This is the body of a guided pneumatic lift with 75 mm of stroke, and 100 are needed a year. Measured from the piston rod's axis and the body's lower face, it holds a piston for a 20 mm bore, 19 mm long, with 2 mm rubber dampers and end-plate noses of 6 mm at both ends; two 12 mm guide rods run 28 mm each side in bushes 14 mm across and 12 mm long, the upper pair ending 33 mm up and the lower pair, held in the bottom plate, rising 3 mm into the body. It bolts to a plate 15 mm behind the axis by M5 threads 14.5 mm each side, 13 and 49 mm up, two of them with 9 mm sleeves, must stand 8 bar, and needs a place on its right for switches that read a magnet in the right rod. Four M3 screws hold each end plate, 15.5 mm each side, 3 mm in front of the axis and 6 mm behind it, and a 20 x 1.5 mm O-ring round its nose seals it to the body.

The height follows from what is inside: 75 + 19 + 2 × 2 + 2 × 6 = 110 mm. One block of 6061-T6 holds all three bores, so they stay parallel. I mill and ream it, then hard anodise it, because the piston's seal runs directly on the bore.

The body is 78 mm wide and 30 mm deep, which leaves 5 mm of wall behind the bore. The bore's thinnest wall, 1.75 mm, is toward the M5 screws; 8 bar stresses it to only 0.8 × 10 / 1.75 = 4.6 MPa.

The rods' bores are 13 mm, opened from below to 14 mm for the upper bushes. Their lowest 21 mm is 14.07 mm wide, so the lower bushes locate the bottom plate.

The piston enters from below, through a cone from 20.8 mm, at 30 degrees to the axis, that leads its O-ring in. A T-slot on the right takes the switches; a second one lies in a rib at the front.

The part in CadQuery (millimetres):

```python
"""Lift cylinder."""

from math import radians, tan
import cadquery as cq

PITCH = {3: 0.5, 4: 0.7}
CORE = {3: 2.5, 4: 3.3}
CLEAR = {5: 5.5}
POINT = 0.3  # height of a drill's point, in diameters
T_MOUTH = 5.2
T_WIDTH = 6.5
T_DEPTH = 4.5
T_LIP = 1.3


def span(width, middle=0):
    return middle - width / 2, middle + width / 2


FACE_RING_DEPTH = 1.15  # seat of a 1.5 cord between two faces
SLEEVE_D, SLEEVE_L = 9, 4  # centring sleeves in H7 seats
SLEEVE_SEAT = SLEEVE_L / 2 + 0.1
LIFT_W = 78
LIFT_D = 30
LIFT_H = 110
GUIDE_X = span(56)
LIFT_BORE = 20
RIB_W, RIB_H = 12, 3
LIFT_SCREWS = [(x, z) for x in span(29) for z in span(36, 31)]
LIFT_SLEEVES, LIFT_SCREW_SUNK = LIFT_SCREWS[::3], 8
PLATE_SCREWS = [(x, y) for x in span(31) for y in (-3, 6)]
BUSH_D = 14
BUSH_L = 12
BUSH_SEAT = 33
BUSH_PILOT = BUSH_D + 0.07
LIFT_MOUTH = (20.8, LIFT_BORE, FACE_RING_DEPTH, 30)  # the piston goes in from below, where a cone leads its O-ring into the bore
LIFT_SWITCH_Y = 9.5


def spun(*profile):
    """Revolves an outer profile of (radius, z) about z."""
    points = [(0, profile[0][1]), *profile, (0, profile[-1][1])]
    return cq.Workplane("XZ").polyline(points).close().revolve(360, (0, 0, 0), (0, 1, 0))


def tapped(d, depth):
    """A threaded hole with its core drilling, from z = 0 up to the drill's point."""
    core, deep = CORE[d], depth + 2 * PITCH[d]
    return (
        cq.Workplane("XZ")
        .polyline([(0, 0), (d / 2, 0), (d / 2, depth), (core / 2, depth), (core / 2, deep), (0, deep + POINT * core)])
        .close()
        .revolve(360, (0, 0, 0), (0, 1, 0))
    )


def placed(tool, points, inward):
    """Copies of a tool at the points, with its z along the inward direction."""
    return cq.Compound.makeCompound(
        [tool.val().moved(cq.Location(cq.Plane(point, normal=inward))) for point in points]
    )


# body with the front rib
body = (
    cq.Workplane("XY")
    .rect(LIFT_W, LIFT_D)
    .extrude(LIFT_H)
    .union(cq.Workplane("XY").center(0, -(LIFT_D + RIB_H) / 2).rect(RIB_W, RIB_H).extrude(LIFT_H))
)

# front and side switch slots
t_slot = (
    cq.Workplane("XY")
    .polyline(
        [
            (-T_MOUTH / 2, 0),
            (T_MOUTH / 2, 0),
            (T_MOUTH / 2, T_LIP),
            (T_WIDTH / 2, T_LIP),
            (T_WIDTH / 2, T_DEPTH),
            (-T_WIDTH / 2, T_DEPTH),
            (-T_WIDTH / 2, T_LIP),
            (-T_MOUTH / 2, T_LIP),
        ]
    )
    .close()
    .extrude(LIFT_H)
)
body = body.cut(t_slot.translate((0, -LIFT_D / 2 - RIB_H, 0)))
body = body.cut(t_slot.rotate((0, 0, 0), (0, 0, 1), 90).translate((LIFT_W / 2, LIFT_SWITCH_Y, 0)))

# cylinder bore with its mouths and O-ring seats
wide, narrow, mouth_z, angle = LIFT_MOUTH
body = body.cut(
    spun(
        (24 / 2, 0),
        (24 / 2, FACE_RING_DEPTH),
        (wide / 2, mouth_z),
        (narrow / 2, mouth_z + (wide - narrow) / 2 / tan(radians(angle))),
        (LIFT_BORE / 2, LIFT_H - FACE_RING_DEPTH - 0.4),
        (LIFT_BORE / 2 + 0.4, LIFT_H - FACE_RING_DEPTH),
        (24 / 2, LIFT_H - FACE_RING_DEPTH),
        (24 / 2, LIFT_H),
    )
)

# guide rod bores with bush seats and bush pilots
guide = spun(
    (BUSH_PILOT / 2 + 0.5, 0),
    (BUSH_PILOT / 2, 0.5),
    (BUSH_PILOT / 2, BUSH_SEAT - BUSH_L),
    (BUSH_D / 2, BUSH_SEAT - BUSH_L),
    (BUSH_D / 2, BUSH_SEAT),
    (13 / 2, BUSH_SEAT),
    (13 / 2, LIFT_H),
)
for x in GUIDE_X:
    body = body.cut(guide.translate((x, 0, 0)))

# mounting screws with sunk heads
body = body.cut(
    cq.Workplane("XZ", origin=(0, LIFT_D / 2, 0)).pushPoints(LIFT_SCREWS).circle(CLEAR[5] / 2).extrude(LIFT_D)
)
body = body.cut(
    cq.Workplane("XZ", origin=(0, LIFT_SCREW_SUNK - LIFT_D / 2, 0))
    .pushPoints(LIFT_SCREWS)
    .circle(9 / 2)
    .extrude(LIFT_SCREW_SUNK)
)

# sleeve seats
sleeve = spun((SLEEVE_D / 2 + 0.3, 0), (SLEEVE_D / 2, 0.3), (SLEEVE_D / 2, SLEEVE_SEAT))
body = body.cut(placed(sleeve, [(x, LIFT_D / 2, z) for x, z in LIFT_SLEEVES], (0, -1, 0)))

# plate screws
for z, inward in ((0, (0, 0, 1)), (LIFT_H, (0, 0, -1))):
    body = body.cut(placed(tapped(3, 6.3), [(x, y, z) for x, y in PLATE_SCREWS], inward))

# side threads and side centring holes
side_z = [z for _, z in LIFT_SCREWS[:2]]
body = body.cut(placed(tapped(4, 6), [(-LIFT_W / 2, y, z) for z in side_z for y in span(22)], (1, 0, 0)))
body = body.cut(
    cq.Workplane("YZ", origin=(-LIFT_W / 2, 0, 0)).pushPoints([(0, z) for z in side_z]).circle(5 / 2).extrude(2)
)

result = body
```
